A robot backs onto its dock by itself, and this part guides two dock pins onto the charging contacts. 100 a year.

Datum: centre of a 28 mm radius hole circle on a flat mount; outward is towards the dock.

- Held from below by three M4 screws on that circle: one outward, two at ±120° from it.
- Pins: 6 mm, floating, 60 apart, 27 above the mount, up to 15 off line.
- Contacts: heads 14 diameter by 5 thick, shanks 8 diameter, with a cable terminal behind. They must be insulated from each other and the mount; 29 V, 10 A.
- A beacon receiver with a 10 mm barrel looks out midway between the pins, 43 above the mount.
- A skirt wall of 312 inside radius stands 68 outward of the datum. Its opening runs from 2 to 52 above the mount.
- Worst push: 118 N on each pin.

Guiding, insulating and holding the receiver ask for funnels, stepped seats and a foot in one piece, so I print it in flame-retardant PA12. At 100 a year no mould is needed. Plain PA12 burns on once lit, and the robot charges with nobody by: at 10 A a fouled contact of 0.1 Ω makes 10 W. The grade is one rated UL 94 V-0 at 4 mm or thinner, as the thinnest wall, beside the funnels' mouths, is 4 mm. The order names this rating, because a print shop's usual PA12 lacks it.

The body is 120 wide, 26 thick and 54 high, its face 59 mm outward of the datum and, at its middle, 9 mm behind the wall. Each funnel is 46 mm wide at the mouth and 14 mm deep. A 6 mm pin is caught up to 20 mm off line, against the 15 asked.

Behind each funnel a 14.6 mm seat takes the contact's head, and 7 mm of floor backs it. The 118 N bears on the ring between head and shank hole, about 98 mm², so 1.2 MPa. An 8.4 mm hole lets the shank through to its terminal.

The receiver's 10.3 mm hole keeps nearly 6 mm of wall to either funnel. Glue holds the barrel in it, and the contacts in their seats. A U-shaped foot, 10 mm thick, takes heat-set M4 inserts.

The part in build123d (millimetres):

```python
"""Charging block, printed in flame-retardant PA12, UL 94 V-0 at 4 mm or thinner. The brief's datum is at (0, -44, 83); outward is -y, up is +z."""

import math
from build123d import *

BRIDGE_TOP = 83
SCANNER_AHEAD = 44
SCANNER_CIRCLE = 28
CONTACT_HEIGHT, CONTACT_PITCH, CONTACT_D, CONTACT_T, FUNNEL_D, FUNNEL_DEEP = 110, 60, 14, 5, 46, 14  # the funnels catch a dock's pins 20 off their place
BLOCK_W, BLOCK_FACE, BLOCK_T, DOCK_SENSOR_HEIGHT, DOCK_SENSOR_D = 120, 103, 26, 126, 10
LOW = (Align.CENTER, Align.CENTER, Align.MIN)


def cos(angle):
    return math.cos(math.radians(angle))


def sin(angle):
    return math.sin(math.radians(angle))


def around(radius, bearing):
    return radius * sin(bearing), -radius * cos(bearing)


SCANNER_FEET = [(x, y - SCANNER_AHEAD) for x, y in (around(SCANNER_CIRCLE, 120 * k) for k in range(3))]


def lathe(*profile):
    """A round piece from the corners (radius, z) of its section."""
    with BuildPart() as piece:
        with BuildSketch(Plane.XZ):
            with BuildLine():
                Polyline(*profile, close=True)
            make_face()
        revolve(axis=Axis.Z)
    return piece.part


INSERT_D = 5
CONTACTS = [Pos(s * CONTACT_PITCH / 2, FUNNEL_DEEP + CONTACT_T - BLOCK_FACE, CONTACT_HEIGHT) * Rot(90, 0, 0) for s in (-1, 1)]
DOCK_SENSOR = Pos(0, -BLOCK_FACE, DOCK_SENSOR_HEIGHT) * Rot(90, 0, 0)
BLOCK_FOOT = 10

with BuildPart() as block:
    with Locations((0, BLOCK_T / 2 - BLOCK_FACE, BRIDGE_TOP)):
        Box(BLOCK_W, BLOCK_T, 2 * (CONTACT_HEIGHT - BRIDGE_TOP), align=LOW)
    fillet(block.edges().filter_by(Axis.Y).group_by(Axis.Z)[-1], 20)
    with BuildSketch(Pos(0, -SCANNER_AHEAD - 7, BRIDGE_TOP)):
        RectangleRounded(64, 58, 6)
        with Locations((0, 15)):
            RectangleRounded(32, 50, 6, mode=Mode.SUBTRACT)
    extrude(amount=BLOCK_FOOT)
    with Locations(*((x, y, BRIDGE_TOP) for x, y in SCANNER_FEET)):
        Cylinder(INSERT_D / 2, BLOCK_FOOT, align=LOW, mode=Mode.SUBTRACT)
    with Locations(*CONTACTS):
        seat = CONTACT_D / 2 + 0.3
        add(lathe((0, -BLOCK_T), (4.2, -BLOCK_T), (4.2, 0), (seat, 0), (seat, CONTACT_T), (FUNNEL_D / 2, CONTACT_T + FUNNEL_DEEP), (0, CONTACT_T + FUNNEL_DEEP)), mode=Mode.SUBTRACT)
    with Locations(DOCK_SENSOR):
        Hole(DOCK_SENSOR_D / 2 + 0.15, BLOCK_T)

result = block.part
```
